A gearmotor turns a bottle cradle through a toothed ring of 99 teeth, module 5, pressure angle 20°. The gear that drives the ring sits 290 mm from the ring's axis; 240 are needed a year. Measured from the gearbox's flange face, the ring's teeth lie 28.5 to 73 mm out, and the cradle's back plate sweeps past at 71. The plate that carries the gearbox fills the first 20, but for a hole of 80 round the gear's axis. On the other side the gearbox offers a hollow shaft, flush with the flange face, 25 mm bore and 150 long, with a keyway 8 wide. It is rated for 170 N m, and its clutch slips at 220. The gear moves in short steps, both ways, greased, behind a guard in a damp cellar.

The centre distance fixes the teeth: 2 × 290/5 − 99 = 17, about the fewest that hob without undercut at 20°. At 220 N m the tooth force is 220/0.0425 = 5.2 kN along the pitch circle, and 5.2/cos 20° = 5.5 kN in all.

I cut the teeth on their own shaft, because a 25 mm shaft carrying a separate gear would need a second key. The force acts about 48 mm outside the gearbox, so the shaft sees some 173 MPa of bending and 72 of torsion where it enters. That calls for 42CrMo4. A sharp corner at the collar would raise the bending some 2.7 times, to about 470 MPa, and it reverses as the shaft turns; this steel endures about 450. So an undercut of 1 mm radius runs round that corner, 0.2 deep in the shaft and 0.5 in the collar's face. It brings the stress down to about 360, and its radius clears the edge of the gearbox's bore, so that the collar seats flat.

A collar 40 across and 26 long sets the teeth from 26 to 68 mm, which clears the gearbox's plate by 6 and the cradle's back plate by 3. The shaft is 146 long, 4 short of the bore, so that a washer and an M10 bolt in its end can pull the collar tight. The teeth are thinned for 0.4 of backlash and induction-hardened to 52 HRC.

The part in CadQuery (millimetres):

```python
"""Pinion. Cut on its own shaft, which goes into the gearbox's hollow shaft up to the collar, at z = 0.
That is the gearbox's flange face; z runs into the gearbox, so the teeth lie at z = -26 to -68."""

import math
import cadquery as cq

MODULE = 5
PINION_TEETH = 17
BACKLASH = 0.4
ROOT_FILLET = 2.4
PINION_W = 42
PINION_COLLAR = (40, 26)
SHAFT_D, SHAFT_L, SHAFT_TAP_L = 25, 146, 24
KEY, KEY_AT, KEY_DEPTH = (8, 7, 70), 95, 4             # DIN 6885 A
UNDERCUT = (1, 0.2, 0.5)                               # radius, depth in the shaft, depth in the collar's face


def sin(angle):
    return math.sin(math.radians(angle))


def cos(angle):
    return math.cos(math.radians(angle))


def gear(teeth, tip_d, backlash, width, z):
    """Involute teeth of 20 degrees, one tooth on +x."""
    pitch = MODULE * teeth / 2
    base, root, tip = pitch * cos(20), pitch - 1.25 * MODULE, tip_d / 2
    involute = lambda r: math.degrees(math.sqrt(max(r / base, 1) ** 2 - 1) - math.acos(min(base / r, 1)))
    half = lambda r: math.degrees((math.pi * MODULE / 2 - backlash) / (2 * pitch)) + involute(pitch) - involute(r)
    radii = [base, (2 * base + pitch) / 3, pitch, (pitch + tip) / 2, tip]
    step = 360 / teeth
    point = lambda r, a: (r * cos(a), r * sin(a))
    outline = cq.Workplane("XY", origin=(0, 0, z)).moveTo(*point(root, -half(base)))
    for middle in [k * step for k in range(teeth)]:
        rising = [point(r, middle - half(r)) for r in radii]
        falling = [point(r, middle + half(r)) for r in reversed(radii)]
        outline = (
            outline.lineTo(*rising[0])
            .threePointArc(rising[1], rising[2])
            .threePointArc(rising[3], rising[4])
            .threePointArc(point(tip, middle), falling[0])
            .threePointArc(falling[1], falling[2])
            .threePointArc(falling[3], falling[4])
            .lineTo(*point(root, middle + half(base)))
            .threePointArc(point(root, middle + step / 2), point(root, middle + step - half(base)))
        )
    return (
        outline.close()
        .extrude(width)
        .edges("|Z")
        .filter(lambda e: math.hypot(e.Center().x, e.Center().y) < root + 0.1)
        .fillet(ROOT_FILLET)
    )


PINION_D = MODULE * (PINION_TEETH + 2)
PINION_END = -PINION_COLLAR[1] - PINION_W
SHAFT_R = SHAFT_D / 2 - 0.01
PINION_SHAFT = [(PINION_COLLAR[0] / 2, -PINION_COLLAR[1]), (PINION_COLLAR[0] / 2, -0.5), (PINION_COLLAR[0] / 2 - 0.5, 0), (SHAFT_R, 0), (SHAFT_R, SHAFT_L - 1), (SHAFT_R - 1, SHAFT_L)]

shaft = (
    cq.Workplane("XZ")
    .polyline([(0, -PINION_COLLAR[1]), *PINION_SHAFT, (0, SHAFT_L)])
    .close()
    .revolve(360, (0, 0, 0), (0, 1, 0))
)
undercut = (
    cq.Workplane("XZ")
    .moveTo(SHAFT_R - UNDERCUT[1] + UNDERCUT[0], UNDERCUT[0] - UNDERCUT[2])
    .circle(UNDERCUT[0])
    .revolve(360, (0, 0, 0), (0, 1, 0))
)
# The key on the floor of its seat, on the +x side of the shaft.
key = (
    cq.Workplane(cq.Plane((SHAFT_D / 2 - KEY_DEPTH, 0, KEY_AT), (0, 0, 1), (1, 0, 0)))
    .slot2D(KEY[2], KEY[0])
    .extrude(KEY[1])
)

result = (
    gear(PINION_TEETH, PINION_D, BACKLASH, PINION_W, PINION_END)
    .union(shaft)
    .cut(undercut)
    .cut(key)
    .faces(">Z").workplane(origin=(0, 0, SHAFT_L)).hole(10, SHAFT_TAP_L)
    .faces(">Z").workplane(origin=(0, 0, SHAFT_L)).hole(8.5, SHAFT_TAP_L + 4)
)
```
